Where a wooden walking robot's upright leg meets its flat foot, the corner must stay square. Take that inner corner as datum. The foot is 2.5 mm thick and has a slot 7.7 x 2.7 mm, running inward, centred 8.25 mm from the leg's face; the leg, also 2.5 mm, has an upright slot 10.2 x 2.7 mm centred 13 mm above the foot. When the robot stands on one foot, its weight pushes the foot's inner side up toward the leg with a moment of 50 N mm. The other foot passes 18.6 mm from the leg's face, and the torso's walls come down to 21 mm above the foot. Children fit the part with a screwdriver. It is for a cheap kit; make 6,000 a year.

The load closes the corner, so the brace works in compression: 50 N mm at 13 mm above the foot is about 4 N against the leg. A small gusset of 2.5 mm MDF, laser-cut, carries that easily.

It reaches 16.5 mm inward, which leaves 2.1 mm to the passing foot, and stands 18 mm high, 3 mm below the torso's walls. The free upper corner has a 6 mm radius, and the top edge a notch 6 mm wide and 5 mm deep.

Because the load presses the brace onto the leg, the 10 mm tab on that side only locates it and has no slit. The 7.5 mm tab at the bottom has one, 1.8 mm wide. A single 2.3 mm screw from under the foot bites into it and holds the brace down, so the child drives one screw and not two.

The model, in FreeCAD:

```python
"""Ankle brace. From the corner between leg and foot; the leg stands on its +x side."""

import FreeCAD as App
import Part
from FreeCAD import Vector

T = 2.5
TAB_PLAY = 0.2
TAB_H = T - TAB_PLAY
TAB, LONG_TAB = 7.5, 10
SLIT_W, SLIT_L = 1.8, 8.5
BRACE_L, BRACE_H, BRACE_R = 16.5, 18, 6
BRACE_NOTCH_X, BRACE_NOTCH_W, BRACE_NOTCH_H = 6.5, 6, 5
BRACE_TAB_Z = BRACE_H - LONG_TAB / 2


def tab(shape, x, y, angle, length, slit=True):
    """Adds a tab on the shape at this location, pointing along its +y, with the slit for its screw."""
    place = App.Placement(Vector(x, y, 0), App.Rotation(Vector(0, 0, 1), angle)).toMatrix()
    shape = shape.fuse(Part.makeBox(length, TAB_H, T, Vector(-length / 2, 0, 0)).transformed(place))
    if slit:
        cutter = Part.makeBox(SLIT_W, SLIT_L, T, Vector(-SLIT_W / 2, T - SLIT_L, 0))
        shape = shape.cut(cutter.transformed(place))
    return shape


def corners(shape, *points):
    """The shape's upright edges that lie nearest to these points."""
    upright = [e for e in shape.Edges if e.BoundBox.ZLength > T / 2]
    return [min(upright, key=lambda e: e.CenterOfMass.distanceToPoint(Vector(*p, T / 2))) for p in points]


brace = Part.makeBox(BRACE_L, BRACE_H, T, Vector(-BRACE_L, 0, 0))
brace = brace.makeFillet(BRACE_R, corners(brace, (-BRACE_L, BRACE_H)))
brace = brace.cut(Part.makeBox(BRACE_NOTCH_W, 2 * BRACE_NOTCH_H, T,
                               Vector(-BRACE_NOTCH_X - BRACE_NOTCH_W / 2, BRACE_H - BRACE_NOTCH_H, 0)))
brace = tab(brace, 0, BRACE_TAB_Z, -90, LONG_TAB, slit=False)
brace = tab(brace, -BRACE_L / 2, 0, 180, TAB)

result = brace.removeSplitter()
Part.show(result)
```
